- Core of a driven wheel on a light household robot; 100,000 a year, two in each.
- Datum: the axle's shoulder, mm. Outboard of it the axle is round, 5 mm; inboard it is a hexagon of 4.2 across flats, 7 long.
- A retaining clip, 7 across and 0.6 thick, sits from 7.8 to 8.4 inboard. It is pushed on from the side and must not collect hair or be knocked off.
- Tyre: soft TPE, 52 inside, 60 outside, 15 wide, centred 0.5 inboard. It is moulded onto this part and wraps 0.3 round its edges.
- Gear case wall: 8 outboard.
- Wheel well wall: 10.5 inboard.
- Load 19 N on the tyre, torque 0.4 N m at stall.
- The wheel must come off for service.

Torque passes through a hexagonal bore 4.32 mm across flats. 400 N mm over six half-flats of 1.2 × 7 mm would peak at about 20 MPa at the corners in a snug fit. But the hexagon has 0.12 mm of play at the shoulder and 0.27 mm at its far end, where the draft opens the bore, so its corners bite first. There the ABS yields, at about 45 MPa, and takes dents of under 0.1 mm before it carries the stall. The wheel still drives, with a few degrees of play. The round part of the bore is 5.12 mm. The step between the two rests on the axle's shoulder and the clip holds the other side, leaving 0.1 mm of play.

The hub is a cup 14.4 mm wide, with a 1.8 mm rim and a 1.8 mm disc on the inboard side. Six ribs of 1.4 mm tie the rim to a 9 mm boss, so the rim stays round while the tyre is moulded over it.

A ring 1.3 mm high surrounds the clip and shields it. An 8 mm gap in the ring lets the clip slide in and out. ABS is cheap and stiff enough here, and everything draws straight out of a two-part mould.

The model, in CadQuery:

```python
"""Wheel hub. The axle lies along z, which points outboard; z = 0 is the gear case wall, and the axle's shoulder is at z = -8."""

import math
import cadquery as cq

THIN = 1.8
RIB = 1.4
DRAFT = 0.6
WHEEL_W = 15
WHEEL_X = 94
RIM_D = 52
ARM_X = 102.5
AXLE_D = 5
AXLE_AF = 4.2
AXLE_HEX = (-15, -8)
CLIP_D = 7


def slope(height, draft=DRAFT):
    """How far a drafted wall leans over a height."""
    return abs(height) * math.tan(math.radians(draft))


def turned(*points):
    """Revolves a profile of (radius, z) points about the axle."""
    return cq.Workplane("XZ").polyline(points).close().revolve(360, (0, 0, 0), (0, 1, 0))


def make_wheel_hub():
    mid = WHEEL_X - ARM_X
    low, high = mid - WHEEL_W / 2 + 0.3, mid + WHEEL_W / 2 - 0.3
    floor, top = low + THIN, high - 1
    shoulder = AXLE_HEX[1]

    # rim, web and boss
    hub = turned(
        (0, low),
        (RIM_D / 2 - slope(high - low), low),
        (RIM_D / 2, high),
        (RIM_D / 2 - THIN, high),
        (RIM_D / 2 - THIN - slope(high - floor), floor),
        (4.5, floor),
        (4.5 - slope(top - floor), top),
        (0, top),
    )
    hub = (
        hub.edges("%CIRCLE")
        .filter(lambda e: abs(e.Center().z - floor) < 0.01 and e.radius() > 10)
        .fillet(0.8)
    )

    # spokes
    r0, r1 = 4, RIM_D / 2 - 1.4
    spokes = (
        cq.Workplane("XY", origin=(0, 0, floor))
        .polarArray((r0 + r1) / 2, 0, 360, 6)
        .rect(r1 - r0, RIB)
        .extrude(mid + 3 - floor, taper=DRAFT)
    )
    hub = hub.union(spokes)

    # guards the clip, which slides in by the gap
    lean = slope(1.3, 10)
    guard = turned((6, low), (9, low), (9 - lean, low - 1.3), (6 + lean, low - 1.3))
    half_gap = CLIP_D / 2 + 0.5
    gap = (
        cq.Workplane("YZ")
        .polyline([
            (-half_gap, low),
            (half_gap, low),
            (half_gap + lean, low - 1.3),
            (-half_gap - lean, low - 1.3),
        ])
        .close()
        .extrude(-10)
    )
    hub = hub.union(guard.cut(gap))

    # hexagonal socket, widest at its mouth
    mouth_af = AXLE_AF + 0.12 + 2 * slope(shoulder - low)
    socket = (
        cq.Workplane("XY", origin=(0, 0, low))
        .polygon(6, mouth_af / math.cos(math.radians(30)))
        .extrude(shoulder - low, taper=DRAFT)
    )
    hub = hub.cut(socket)

    # round bore and its lead-in
    bore_r = (AXLE_D + 0.12) / 2
    bore = turned((0, shoulder), (bore_r, shoulder), (bore_r + slope(high - shoulder), high), (0, high))
    size = 0.5
    mouth_r = (AXLE_D + 0.25) / 2 + size
    lead_in = turned((0, top), (mouth_r, top), (mouth_r - size - 0.1, top - size - 0.1), (0, top - size - 0.1))
    return hub.cut(bore).cut(lead_in)


result = make_wheel_hub()
```
